Two small gear pumps on a painting robot are each driven by a motor behind a plate, and the shafts need joining. From the plate's front face, the motor shaft ends at 22 mm and the pump shaft begins at 36 mm; the pump's body starts at 57 mm. Both shafts are 10 mm, with 3 × 3 keys, 14 mm long, centred at 13 and 47 mm and standing 1.2 mm out. Motor screw heads reach 2 mm in front of the plate.

A sleeve with a 44 mm bore surrounds the joint and roughly lines up pump and motor: it is 0.2 mm loose in the plate and 0.2 mm loose on the pump. The pump is screwed to a block, and the block to the robot's forearm. The pump's screws have 0.3 mm of room all round. Torque is 3 N m, 6 at peak, at 150 rpm. The pump is pushed on from the front after the coupling is on the motor. Make it 800 a year.

Since the shafts can be lined up at assembly and turn slowly, a plain rigid coupling will do, with no flexible element to wear. It relies on that alignment, because it gives nothing itself. The sleeve alone can leave the shafts 0.1 + 0.1 = 0.2 mm apart, which would load their bearings at every turn. So the pump's screws must stay loose until its shaft is in the coupling, which centres it, and the block is tight on the forearm; they are tightened last. On one of the two pumps the paint regulator covers a screw head, so it is fitted after that.

It is a 24 mm aluminium bar, 52 mm long, which sits between 4 and 56 mm: clear of the screw heads and 1 mm short of the pump. The 10 mm bore is reamed straight through, and one keyway is broached over the whole length, so both keys line up and the pump shaft can slide in last.

At peak each key presses with 6 / 0.005 = 1,200 N on about 13 mm², or 91 MPa, a third of the alloy's yield. The wall is still 5.6 mm over the keyway. One M5 set screw, 9 mm from the motor end and a quarter turn from the key, keeps the coupling on the motor shaft.

CAD program (FreeCAD, mm):

```python
"""Pump coupling. z = 0 is its motor end, 4 mm in front of the plate's front face; z runs toward the pump."""

import FreeCAD as App
import Part
from FreeCAD import Vector

LEAD_IN = 0.5
PUMP_MOTOR_SHAFT = 10
KEY = (3, 3, 1.8)  # DIN 6885: width, height, depth in the shaft


def stepped(outside, inside, length):
    """The section of a turned piece, each edge with a lead-in."""
    r_out, r_in = outside / 2, inside / 2
    points = [
        Vector(r_in + LEAD_IN, 0, 0),
        Vector(r_out - LEAD_IN, 0, 0),
        Vector(r_out, 0, LEAD_IN),
        Vector(r_out, 0, length - LEAD_IN),
        Vector(r_out - LEAD_IN, 0, length),
        Vector(r_in + LEAD_IN, 0, length),
        Vector(r_in, 0, length - LEAD_IN),
        Vector(r_in, 0, LEAD_IN),
    ]
    return Part.Face(Part.makePolygon(points + points[:1]))


def keyway_reach(bore, key):
    _, height, sunk = key
    return bore / 2 + height - sunk + 0.2


def keyway(bore, key, length):
    return Part.makeBox(keyway_reach(bore, key), key[0], length, Vector(0, -key[0] / 2, 0))


def drill(place, direction, d, depth, above=0):
    return Part.makeCylinder(d / 2, depth + above, place - direction * above, direction)


PUMP_COUPLING_L = 52
PUMP_COUPLING_D = 24
PUMP_SET_SCREW = Vector(0, PUMP_COUPLING_D / 2, 9)

section = stepped(PUMP_COUPLING_D, PUMP_MOTOR_SHAFT, PUMP_COUPLING_L)
coupling = section.revolve(Vector(0, 0, 0), Vector(0, 0, 1), 360)
coupling = coupling.cut(keyway(PUMP_MOTOR_SHAFT, KEY, PUMP_COUPLING_L))
coupling = coupling.cut(drill(PUMP_SET_SCREW, Vector(0, -1, 0), 5, 9, above=1))

result = coupling.removeSplitter()
Part.show(result)
```
